In each finger of a cord-driven robot hand, three of these sit side by side on the knuckle's hinge pin and lead the cords round the joint. The pin is ground steel, 3.99 mm in diameter. The cheeks beside them are 6.8 mm apart, and the cords lie 2.2 mm from each other.

The thickest cord is 1 mm, and its middle must run 4.8 mm from the pin's axis, since the controller counts on that lever. Fixed walls stand 5.5 mm from the axis. A cord pulls with up to 150 N for short times and wraps at most 150°. The part has to turn freely without oil, in dry rooms. We need 600 a year.

This is a small pulley that runs dry on steel, so I turn it from acetal rod and part it off in one chucking.

The groove's floor is 8.6 mm in diameter, which puts the middle of a 1 mm cord 4.8 mm from the axis. The groove is 1.1 mm wide. The rims reach 10.4 mm, which leaves 0.3 mm to the fixed walls, too little for a cord to slip through.

At 2.1 mm wide, neighbours have 0.1 mm between them, and three take 6.5 of the 6.8 mm. The 4.1 mm bore turns freely on the pin.

The worst pull is 2 × 150 × sin 75° = 290 N. Over 4 × 2.1 mm that is 35 MPa, about half of acetal's yield, and it lasts only for short peaks.

The part in build123d (millimetres):

```python
"""Roller."""

import functools
from collections import namedtuple
from build123d import *

ROLLER_W = 2.1
ROLLER_BORE = 4.1
ROLLER_GROOVE = 1.1
ROLLER_RIM = 0.4
Drum = namedtuple("Drum", "cord radius leave bend offset", defaults=(0, 0, 0))
ORANGE = 1.0
ROLLER_DRUM = Drum(ORANGE, 4.8)
CUT = Mode.SUBTRACT


def turned(profile, at=Plane.XY, mode=Mode.ADD):
    """Revolves (radius, height) points about the normal of a plane."""
    with BuildPart() as round_body:
        with BuildSketch(Plane.XZ):
            Polygon(*profile, align=None)
        revolve(axis=Axis.Z)
    add(at.location * round_body.part, mode=mode)


def roller_r(drum):
    return drum.radius + ROLLER_RIM


def cord_roller(drum):
    root, half = drum.radius - drum.cord / 2, ROLLER_GROOVE / 2
    with BuildPart() as roller:
        Cylinder(roller_r(drum), ROLLER_W)
        turned([(root, -half), (root + 2, -half), (root + 2, half), (root, half)], mode=CUT)
        Cylinder(ROLLER_BORE / 2, ROLLER_W, mode=CUT)
    return roller.part


@functools.cache
def make_roller():
    return cord_roller(ROLLER_DRUM)


result = make_roller()
```
